The hinge's body is screwed inside an oven door and turns with it. In mm: x from the pivot up the door, depth from the oven-side face.

- Pivot: a 5 mm rivet, 14.5 deep, through a 21 mm bush between the walls; 4,000 N.
- Sliding pin: 6 mm, 11.5 deep, from x = 50, where it stops the open door with 3,400 N, to 67.7.
- Cross rivet: 5.5 mm, 4.5 in one wall, x = 179.5, 11.5 deep.
- Spring: 19 mm outside, 11.5 deep.
- Spring carrier: its back, 13 wide, lies in the oven-side face and stops at x = 60 with 590 N.
- An arm with latch and links, 10.2 wide, enters there up to x = 40; the raised latch lands at 42.5.
- Door: ST3.9 screw at x = 53.5, M4 at 207; each side, a 9 mm locating tongue at 15.5, 14 deep, reaching 20.4 from the middle.
- Pocket 260 × 45 × 25; 300,000 a year.

A U of 1.5 mm S355, folded in a progressive die and zinc plated, gives two walls for the pins and a web for the screws. Inside it is 21 mm wide, as the bush asks. At 21.5 mm deep it covers the spring with 0.5 mm to spare at the open side.

The pins' holes and slots are pierced through both walls after folding, so that they line up. The lower end of each guide slot has the pin's own radius, because it is the door's stop. At the pivot each wall bears 2,000 / (5 × 1.5) = 267 MPa.

The tongues are bent out of windows in the walls. Under each window a strip 4.75 mm high remains; if it carried its wall's whole 2,000 N, it would average 280 MPa, still below yield.

The web has an opening 12 mm wide for the arm, then solid metal for the latch to land on, then a 15 mm window whose end stops the carrier. A dished 4.5 mm hole clears the M4 screw.

The model, in CadQuery:

```python
"""Channel: x from its lower end, 6.5 mm below the pivot; y from the oven-side face, with depth towards -Y; z from the middle."""

from math import cos, radians, sin, sqrt, tan
import cadquery as cq

PLAY = 0.2  # of a pin in its punched hole, and beside a piece that turns
LEAN = 68  # between the channel and the arm's upper edge, when latched
OPEN = 70
LENGTH, WIDTH, DEPTH, WALL, BEND_R = 229, 24, 21.5, 1.5, 1.5
FOOT_R, TOP_R, CUT_R = 2, 7, 2  # corners of the walls and of the cut-outs
AXIS_Y = -11.5  # of the guide slots, the spring and the cross rivet
PIVOT, CROSS_AT = cq.Vector(6.5, -14.5), cq.Vector(186, AXIS_Y)
OPENING_END, OPENING_W = 47, 12
WINDOW_X, WINDOW_W, WINDOW_R = (66.5, 162), 15, (1, 3)  # its lower end stops the spring carrier
SLOT_END = 78
SLIT_END, SLIT_Y = 11, -8.5
TAB_X, TAB_W, TAB_TOP, TAB_WINDOW_TOP = 22, 9, -14, -5.5  # locates the hinge in the door
TAB_OUT, TAB_R, RELIEF_R = 8.4, 1.25, 0.7  # no longer than the metal of its window allows
WEB_HOLES = [(60, 3.1), (196.5, 2.5)]  # x, diameter; the lower takes an ST3.9 x 6.5 screw through the door's panel
DISH_X, DISH_D, DISH_DEPTH, DISH_SLOPE, DISH_HOLE = 213.5, 15.5, 2.4, 40, 4.5  # clears an M4 screw
CRANK = 13
CRANK_ANGLE = 107
LINK = 55
# Diameters of shank and tenon
PIVOT_RIVET = (5, 5)  # clamps both walls on the bush
CROSS_RIVET = (5.5, 4.5)
SLIDING_PIN_D = 6


def polar(radius, angle):
    return cq.Vector(radius * cos(radians(angle)), radius * sin(radians(angle)))


def linkage(door):
    """The crank pin and the sliding pin in the channel, at an angle of the door."""
    crank = PIVOT + polar(CRANK, CRANK_ANGLE - LEAN + door)
    return crank, cq.Vector(crank.x + sqrt(LINK ** 2 - (AXIS_Y - crank.y) ** 2), AXIS_Y)


INSIDE = WIDTH - 2 * WALL
WALL_RIVETS = [(PIVOT, PIVOT_RIVET), (CROSS_AT, CROSS_RIVET)]
TAB_ROOT = TAB_TOP - WALL - TAB_R
SLOT_START = linkage(OPEN)[1].x - SLIDING_PIN_D / 2  # the open stop


def fold():
    """A U of sheet with its back at the top."""
    inner = (
        cq.Workplane("XY", origin=(0, -DEPTH, 0))
        .box(LENGTH, DEPTH - WALL, INSIDE, centered=(False, False, True))
        .edges("|X and >Y").fillet(BEND_R)
    )
    return (
        cq.Workplane("XY", origin=(0, -DEPTH, 0))
        .box(LENGTH, DEPTH, WIDTH, centered=(False, False, True))
        .edges("|X and >Y").fillet(BEND_R + WALL)
        .edges("|Z and <Y").edges("<X").fillet(FOOT_R)
        .edges("|Z and <Y").edges(">X").fillet(TOP_R)
        .cut(inner)
    )


def spring_window():
    (x0, x1), (r0, r1) = WINDOW_X, WINDOW_R
    return (
        cq.Workplane("XY", origin=(x0, 0, 0))
        .box(x1 - x0, 2 * DEPTH, WINDOW_W, centered=(False, True, True))
        .edges("|Y and <X").fillet(r0)
        .edges("|Y and >X").fillet(r1)
    )


def arm_opening():
    return (
        cq.Workplane("XY")
        .box(OPENING_END, 2 * DEPTH, OPENING_W, centered=(False, True, True))
        .edges("|Y and >X").fillet(CUT_R)
    )


def guide_slot():
    # The lower end, which stops the open door, has the pin's radius in place of two corners
    return (
        cq.Workplane("XY", origin=(SLOT_START, AXIS_Y, 0))
        .box(SLOT_END - SLOT_START, SLIDING_PIN_D + 2 * PLAY, 2 * WIDTH, centered=(False, True, True))
        .edges("|Z and <X").fillet(SLIDING_PIN_D / 2)
        .edges("|Z and >X").fillet(CUT_R)
    )


def tab_window():
    return (
        cq.Workplane("XY", origin=(TAB_X, TAB_ROOT, 0))
        .box(TAB_W + 2 * WALL, TAB_WINDOW_TOP - TAB_ROOT, 2 * WIDTH, centered=(True, False, True))
        .edges("|Z and <Y").fillet(RELIEF_R)
        .edges("|Z and >Y").fillet(CUT_R)
    )


def dish(below):
    """The hollow of the dish in the web's face that lies so far below the outer one."""
    rim = DISH_D / 2 + below * tan(radians(DISH_SLOPE / 2))
    floor = rim - DISH_DEPTH / tan(radians(DISH_SLOPE))
    edge = INSIDE / 2 - BEND_R - 0.1
    profile = (
        cq.Sketch()
        .polygon([(0, -DISH_DEPTH), (floor, -DISH_DEPTH), (rim, 0), (edge, 0),
                  (edge, WALL / 2), (0, WALL / 2), (0, -DISH_DEPTH)])
        .vertices(cq.selectors.NearestToPointSelector((floor, -DISH_DEPTH, 0)))
        .fillet(WALL + below)
        .reset()
        .vertices(cq.selectors.NearestToPointSelector((rim, 0, 0)))
        .fillet(2 * WALL - below)
        .reset()
    )
    return (
        cq.Workplane("XY", origin=(DISH_X, -below, 0))
        .placeSketch(profile)
        .revolve(360, (0, 0, 0), (0, 1, 0))
    )


slit = (
    cq.Workplane("XY", origin=(0, SLIT_Y, 0))
    .slot2D(2 * SLIT_END, WALL)
    .extrude(WIDTH, both=True)
)

inner, outer, tip = INSIDE / 2, WIDTH / 2, WIDTH / 2 + TAB_OUT
tab = (
    cq.Workplane("ZY", origin=(TAB_X, 0, 0))
    .moveTo(inner, -DEPTH)
    .lineTo(outer, -DEPTH)
    .lineTo(outer, TAB_ROOT)
    .tangentArcPoint((TAB_R, TAB_R))
    .lineTo(tip, TAB_TOP - WALL)
    .lineTo(tip, TAB_TOP)
    .lineTo(outer + TAB_R, TAB_TOP)
    .tangentArcPoint((-TAB_R - WALL, -TAB_R - WALL))
    .close()
    .extrude(TAB_W / 2, both=True)
    .edges("|Y and >Z").fillet(CUT_R / 2)
)

channel = (
    fold()
    .cut(guide_slot())
    .cut(tab_window())
    .cut(slit)
    .union(tab)
    .union(tab.mirror("XY"))
    .union(dish(WALL))
    .cut(dish(0))
    .cut(arm_opening())
    .cut(spring_window())
)
for x, diameter in WEB_HOLES + [(DISH_X, DISH_HOLE)]:
    channel = channel.cut(cq.Workplane("XZ").center(x, 0).circle(diameter / 2).extrude(DEPTH))

# The shank's hole in the far wall, the tenon's in the near one
for at, (shank, tenon) in WALL_RIVETS:
    channel = channel.cut(cq.Workplane("XY", origin=at).circle((shank + PLAY) / 2).extrude(-WIDTH))
    channel = channel.cut(cq.Workplane("XY", origin=at).circle((tenon + PLAY) / 2).extrude(WIDTH))

result = channel
```
